Two joints of a benchtop robot arm each need a shaft that takes a belt pulley's torque into a 100:1 strain wave reducer and also carries the holding brake, which makes 1200 shafts a year. From the inner face of its tail bearing, a 685 (5 mm bore, 0 to 5 mm), it passes the wave generator (9 mm bore, 3 mm key, 10.3 to 22.2), a lip seal for 12 mm (23.5 to 26.5), a 688 bearing (8 mm bore, 27.5 to 32.5) that alone locates it, a loose spacer, the pulley (8 mm bore, 35 to 43.6, M3 set screw at 39.3) and the brake's hub (6 mm bore, 2 mm key, 50.4 to 58.4). Peak torque is 0.61 N m from the belt and 0.5 N m from the brake, at up to 1820 rpm.

The bores step up from the tail to the seal and down again to the brake, so the parts can be threaded on from both ends of one turned shaft, 60 mm long. I make it in C45 and grind all the seats in one setting, because reducer, seal and both bearings need one axis. Soft C45 would wear under the seal's lip, which rubs at up to 1.1 m/s, so the 12 mm land must be induction hardened to at least 45 HRC before it is ground.

The 12 mm seal land stops the wave generator on its inner side. A short 10.4 mm collar next to it seats the 688. The tail is 6 mm long in a 5 mm bearing and slides in it, so it floats 1 mm.

Wave generator and brake are keyed, since the arm hangs on both. The pulley gets a flat 0.5 mm deep under its set screw.

The brake's end is the thinnest part that carries torque. Its keyway is 1.2 mm deep, which leaves a 4.8 mm core: 16 × 500 / (π × 4.8³) = 23 MPa.

The model, in build123d:

```python
"""Input shaft, its tail at the bottom. The tail bearing's inner face, 0 in the text, lies here at z = 28.5."""

import math
from typing import NamedTuple
from build123d import *

class Turned(NamedTuple):
    """A round piece along z from start: each step is (diameter, the z where it ends); 0 inside is solid."""
    start: float
    outside: list
    inside: list = []


def polar(r, angle, about=(0, 0)):
    return about[0] + r * math.cos(math.radians(angle)), about[1] + r * math.sin(math.radians(angle))


def bolt_circle(d, count, first=0, about=(0, 0)):
    return [polar(d / 2, first + 360 * k / count, about) for k in range(count)]


EDGE = 0.3
SLIP = 0.01
PITCH = {2: 0.4, 2.5: 0.45, 3: 0.5, 4: 0.7, 5: 0.8, 8: 1.25, 16: 1.5}
SHEET_18 = 1.21
SEALS = {"Lip seal": (9, 16, 3), "Output seal": (50, 58, 4), "Input seal": (12, 18, 3), "Pitch seal": (5, 9, 2), "Roll seal": (4, 8, 2)}  # shaft, seat, width


class Reducer(NamedTuple):
    """A strain wave set: the circular spline stands on z = 0, the cup hangs below it."""
    od: float
    width: float
    pcd: float
    teeth_d: float
    cup: float
    boss: float
    boss_t: float
    bore: float
    boss_pcd: float
    boss_screw: float
    hub: float
    hub_top: float
    shaft: float
    count: int = 6
    boss_count: int = 6
    key: float = 0
    pins: list = []


BIG = Reducer(od=70, width=7.5, pcd=62, teeth_d=50.8, cup=21.3, boss=32, boss_t=4.3, bore=16, boss_pcd=24, boss_screw=3, hub=21, hub_top=12.2, shaft=9,
              count=12, boss_count=8, key=3, pins=bolt_circle(24, 2, 22.5))
SHAFT_FLAT = 0.5
BRAKE_BORE = 6
BRAKE_KEY = 2
KEYS = {2: (1.8, 4), 3: (2.7, 5.9)}
KEY_L = 8
PULLEY_W = 8.6
PULLEY_SEAT = 8
SPLINE_Y = 43.5
CAP_Y = 61
PULLEY_Y = 63.5
BRAKE_SPACER = 12
SPLINE_TOP = SPLINE_Y + BIG.width
BRAKE_PLATE_Y = CAP_Y + SHEET_18 + BRAKE_SPACER
BRAKE_PLATE_T = 4.7  # ground: it is the brake's friction face
BRAKE_Y, INPUT_SEAL_Y = BRAKE_PLATE_Y + BRAKE_PLATE_T, CAP_Y - 6
INPUT_SHAFT = Turned(SPLINE_Y - 15, [(5 - SLIP, SPLINE_Y - 9), (6.8, SPLINE_Y - 5), (BIG.shaft, SPLINE_TOP - 0.3), (SEALS["Input seal"][0], INPUT_SEAL_Y + 0.3), (10.4, CAP_Y - 5),
                                     (PULLEY_SEAT, 73), (BRAKE_BORE, 88.5)])
INPUT_FLATS, FLAT_L, INPUT_KEYS = [PULLEY_Y + PULLEY_W / 2], 4, {BIG.key: SPLINE_Y - 2.5, BRAKE_KEY: BRAKE_Y}
CUT = Mode.SUBTRACT


def along_z(sketch, z0, z1, mode=Mode.ADD, taper=0):
    """Extrudes a sketch of (x, y) from z0 to z1; with taper it narrows toward z1."""
    face = Plane.XY.offset(z0) * sketch
    extrude([f if f.normal_at().Z * (z1 - z0) > 0 else -f for f in face.faces()], abs(z1 - z0), taper=taper, mode=mode)


def along_y(sketch, y0, y1, mode=Mode.ADD, taper=0):
    """Extrudes a sketch of (x, z) from y0 to y1."""
    add(prism(sketch, -y0, -y1, taper).rotate(Axis.X, 90), mode=mode)


def prism(sketch, z0, z1, taper=0):
    with BuildPart() as solid:
        along_z(sketch, 0, abs(z1 - z0), taper=taper)
        if z1 < z0:
            mirror(about=Plane.XY, mode=Mode.REPLACE)
    return Pos(0, 0, z0) * solid.part


def box(u0, u1, v0, v1, r=0):
    return outline([(u0, v0), (u1, v0), (u1, v1), (u0, v1)], r)


def outline(corners, r=0):
    """A polygon with its corners rounded by r, or by a corner's own third number."""
    points = [c[:2] for c in corners]
    clockwise = sum(a[0] * b[1] - a[1] * b[0] for a, b in zip(points, points[1:] + points[:1])) < 0
    with BuildSketch() as sketch:
        Polygon(*(points[::-1] if clockwise else points), align=None)
        for corner in corners:
            if radius := corner[2] if len(corner) > 2 else r:
                fillet(sketch.vertices().sort_by_distance((*corner[:2], 0))[0], radius)
    return sketch.sketch


def oval(r0, v0, r1, v1):
    """Two circles on the sketch's upright axis and the tangents between them."""
    lean = math.degrees(math.asin((r0 - r1) / (v1 - v0)))
    (a, b), (c, d) = polar(r0, lean, (0, v0)), polar(r1, lean, (0, v1))
    with BuildSketch() as sketch:
        with BuildLine():
            ThreePointArc((-a, b), (0, v0 - r0), (a, b))
            Line((a, b), (c, d))
            ThreePointArc((c, d), (0, v1 + r1), (-c, d))
            Line((-c, d), (-a, b))
        make_face()
    return sketch.sketch


def spun(corners):
    """The solid that a section of (radius, z) sweeps about z."""
    with BuildPart() as solid:
        revolve(Plane.XZ * outline(corners), Axis.Z)
    return solid.part


def hole_section(h):
    """Half a hole's section from its mouth down; a blind hole ends in its drill's point."""
    r = h.d / 2
    mouth = [(r, 0.2)]
    if len(h.head) == 2:
        mouth = [(h.head[0] / 2, 1), (h.head[0] / 2, -h.head[1]), (r, -h.head[1])]
    elif h.head or h.kind == "bore":
        rim = h.head[0] / 2 if h.head else r + EDGE
        mouth = [(rim, 0.2), (rim, 0), (r, r - rim)]
    end = [(r, -h.depth), (0, -h.depth)]
    if h.through:
        end = [(r, -h.depth - 0.2), (0, -h.depth - 0.2)]
    elif h.kind in ("drill", "tap", "ream"):
        core, extra = pilot_drill(h)
        end = [(r, -h.depth), (core / 2, -h.depth)] * bool(extra) + [(core / 2, -h.depth - extra), (0, -h.depth - extra - 0.3 * core)]
    return [(0, mouth[0][1]), *mouth, *end]


def pilot_drill(h):
    """The drill that goes before a tap or reamer, and how much deeper."""
    if h.kind == "tap":
        return h.d - PITCH[h.d], 2 * PITCH[h.d]
    return (round(h.d - (0.2 if h.d < 13 else 0.5), 1), 1) if h.kind == "ream" else (h.d, 0)


def drill(holes):
    for h in holes.values():
        tool = spun(hole_section(h))
        add([Plane(mouth, z_dir=h.out) * tool for mouth in h.mouths], mode=CUT)


def turned_section(piece):
    """The half section of a turned piece, with a lead-in chamfer on every outer corner."""
    def stairs(steps):
        starts = [piece.start] + [z for _, z in steps]
        return [p for (d, z1), z0 in zip(steps, starts) for p in ((d / 2, z0), (d / 2, z1))]
    corners = [Vector(p) for p in stairs(piece.outside) + stairs(piece.inside or [(0, piece.outside[-1][1])])[::-1]]
    section = []
    for before, p, after in zip(corners[-1:] + corners, corners, corners[1:] + corners[:1]):
        size = min(EDGE, 0.3 * (p - before).length, 0.3 * (after - p).length)
        outer = p.X > 0 and (p - before).cross(after - p).Z > 0
        section += [p + (q - p).normalized() * size for q in (before, after)] if outer else [p]
    return [(p.X, p.Y) for p in section]


def turned(piece, holes={}):
    with BuildPart() as part:
        revolve(Plane.XZ * outline(turned_section(piece)), Axis.Z)
        drill(holes)
    return part.part


def flats(d, heights):
    for z in heights:
        along_y(box(-d, d, z - FLAT_L / 2, z + FLAT_L / 2), d / 2 - SHAFT_FLAT, d, CUT)


def keyway(width, start):
    return oval(width / 2, start + width / 2, width / 2, start + KEY_L - width / 2)


with BuildPart() as shaft:
    add(turned(INPUT_SHAFT))
    flats(PULLEY_SEAT, INPUT_FLATS)
    for width, start in INPUT_KEYS.items():
        along_y(keyway(width, start), *KEYS[width], CUT)

result = shaft.part
```
